- Raises a buffer above the ribs of a gripper flange, so that the buffer meets the stop first when the ram reaches the top.
- Stands on the flange. Datum: the flange's upper face.
- Ribs on either side are 70 mm high and leave 76 mm between them.
- Below: an M8 countersunk screw comes up through the 9.5 mm flange and stands out 15.5 mm.
- Above: a buffer 40 mm in diameter, with an M8 stud 12 mm long.
- Load: 6 kN along the axis at the hardest landing.
- It moves with the ram. 80 a year.

Height comes first: at 80 mm the post tops the ribs by 10 mm, so even a fully crushed buffer keeps them off the stop.

A 35 mm round bar backs three quarters of the 40 mm buffer's base, and leaves over 20 mm to each rib. Under 6 kN its section at the thread sees 6.6 MPa. Strength is no issue, so 6061 saves weight on a part that is lifted at every move.

Both ends have the same M8 thread, 18 mm deep. That takes the longer of the two screws with 2.5 mm in hand, and the post can't be fitted upside down. The tapping holes end about 36 mm apart.

It is turned from bar, faced square at both ends, chamfered 0.8 mm and tapped.

The part in CadQuery (millimetres):

```python
"""Buffer post."""

import cadquery as cq

LEAD_IN = 0.8
POST_D, POST_L = 35, 80
COARSE = {5: 0.8, 6: 1, 8: 1.25, 10: 1.5, 12: 1.75, 16: 2}  # ISO 261

m, depth = 8, 18
pitch = COARSE[m]
core = round(m - pitch, 1)

result = (
    cq.Workplane("XY")
    .circle(POST_D / 2)
    .extrude(POST_L)
    .edges("%CIRCLE")
    .chamfer(LEAD_IN)
    .faces(">Z")
    .workplane()
    .cboreHole(core, m, depth, depth + 3 * pitch)
    .faces("<Z")
    .workplane()
    .cboreHole(core, m, depth, depth + 3 * pitch)
)
```
